- Guides one of four vertical rods under a lifting deck.
- The rod is 20 mm across and slides 150 mm. It runs in two bought PTFE-lined liners, 20 x 23 x 10 mm, which this part holds.
- Datum: rod axis and the underside of a 4 mm steel plate. The plate has a 32 mm bore and four M4 threads on a 42 mm circle, at 45 degrees to its sides.
- When the deck is up, the rod ends 11.5 mm below the datum, and both liners must still be filled.
- Nuts 22 mm across stand under the plate at (45, -20) and (-20, 45).
- Worst load: 120 N m that tries to cock the rod. Liner pressure should stay under 30 MPa.
- Dry hall, light oil film; 80 a year.

Cocking decides the length. At 37 mm, with a liner flush at each end, the liners' centres are 27 mm apart. Each then bears 120 / 0.027 = 4.4 kN on 20 x 10 mm, or 22 MPa.

The body is turned from phosphor bronze hollow bar. Outside and the 23 mm bore are cut in one chucking, so rod and plate share an axis. The outside is 31.98 mm, a close fit in the plate, which locates the bush.

A flange of 54 x 6 mm lies under the plate and leaves 11 mm to the nearest nuts. Only 6 mm of the bush is below the plate, so the raised rod still reaches 5.5 mm past it. Four countersinks take M4 screws from below. The bore has 0.5 mm chamfers at both ends, because a liner is pressed in from each.

The part in build123d (millimetres):

```python
"""Guide bush, upright as fitted. z = 0 is the flange's lower face; the plate's underside, the brief's datum, is at z = 6."""

from math import sqrt
from build123d import *

CLEAR = {3: 3.4, 4: 4.5, 5: 5.5, 6: 6.6, 8: 9, 10: 11}  # clearance holes, ISO 273 medium
SUNK = 2.24  # an ISO 10642 head, in thread diameters
LEAD = 0.5  # lead-in chamfer
QUARTERS = [(1, 1), (-1, 1), (-1, -1), (1, -1)]
GUIDE_BUSH_D, GUIDE_BUSH_L, GUIDE_FLANGE_D, GUIDE_FLANGE_T = 32, 37, 54, 6
GUIDE_BUSH_PLAY, GUIDE_PCD = 0.02, 42  # in the middle plate's bore; four M4
GUIDE_SCREWS = [(a * GUIDE_PCD / sqrt(8), b * GUIDE_PCD / sqrt(8)) for a, b in QUARTERS]
LINER_D = 23
UP = (Align.CENTER, Align.CENTER, Align.MIN)


def rims(part, *circles):
    """The round edges about z of these (diameter, height)."""
    edges = part.edges().filter_by(GeomType.CIRCLE)
    return [e for e in edges for d, z in circles if abs(2 * e.radius - d) < 1e-3 and (e.arc_center - Vector(0, 0, z)).length < 1e-3]


def sunk_hole(d, depth=None):
    CounterSinkHole(CLEAR[d] / 2, SUNK * d / 2, depth, counter_sink_angle=90)


def underside(x=0, y=0, z=0):
    """A place on a face that looks down."""
    return Location((x, y, z), (180, 0, 0))


outside = GUIDE_BUSH_D - GUIDE_BUSH_PLAY
with BuildPart() as bush:
    Cylinder(GUIDE_FLANGE_D / 2, GUIDE_FLANGE_T, align=UP)
    Cylinder(outside / 2, GUIDE_BUSH_L, align=UP)
    Hole(LINER_D / 2)
    chamfer(rims(bush, (GUIDE_FLANGE_D, 0), (LINER_D, 0), (outside, GUIDE_BUSH_L), (LINER_D, GUIDE_BUSH_L)), LEAD)
    with Locations(*[underside(x, y) for x, y in GUIDE_SCREWS]):
        sunk_hole(4, GUIDE_FLANGE_T)

result = bush.part
```
